- Seat for a small air block, on top of the saddle that carries a lifter's arms.
- It stands between two upright steel plates and is welded to both. They are 61.4 mm apart when welded, and bolts later draw them in to 61 mm.
- Datum: the beam's axis below. The plates' upper edges are at 75 mm, and the block must sit level with them. The sleeve's top is at 55 mm.
- The block's foot is 44 mm across the gap and 50 mm along the plates.
- Two M5 screws hold it, 15 mm off the gap's centreline and 30 mm apart. They reach 5 mm below the block.
- Hands on the valves push with up to 50 N.
- 240 a year.

The loads are small, so the screws decide the thickness. They reach 5 mm below the block; a 6 mm plate takes all of it in tapped thread, with no nuts in a low gap that is hard to reach. It also leaves 14 mm of air above the sleeve.

The plate is laser-cut S355, 61 mm wide. That slips between the uprights as they stand for welding, and fits them once the bolts have closed them. Along the uprights it is 56 mm, 3 mm more than the block at each end. Its corners have a 1 mm radius.

The two M5 threads are tapped in a jig before welding, while the plate is still flat and loose.

The model, in CadQuery:

```python
"""Bridge. The origin is the middle of its underside, 69 mm above the beam's axis; x runs across the gap, z up."""

import cadquery as cq

M5 = 5

SADDLE_T = 6
CHEEK_GAP = 61
BRIDGE_WIDTH = 56
ARM_BLOCK_SCREWS = [(-15, -15), (-15, 15)]

bridge = (
    cq.Workplane("XY")
    .box(CHEEK_GAP, BRIDGE_WIDTH, SADDLE_T, centered=(True, True, False))
    .edges("|Z")
    .fillet(1)
    .faces(">Z")
    .workplane(origin=(0, 0, SADDLE_T))
    .pushPoints(ARM_BLOCK_SCREWS)
    .hole(M5)
)

result = bridge
```
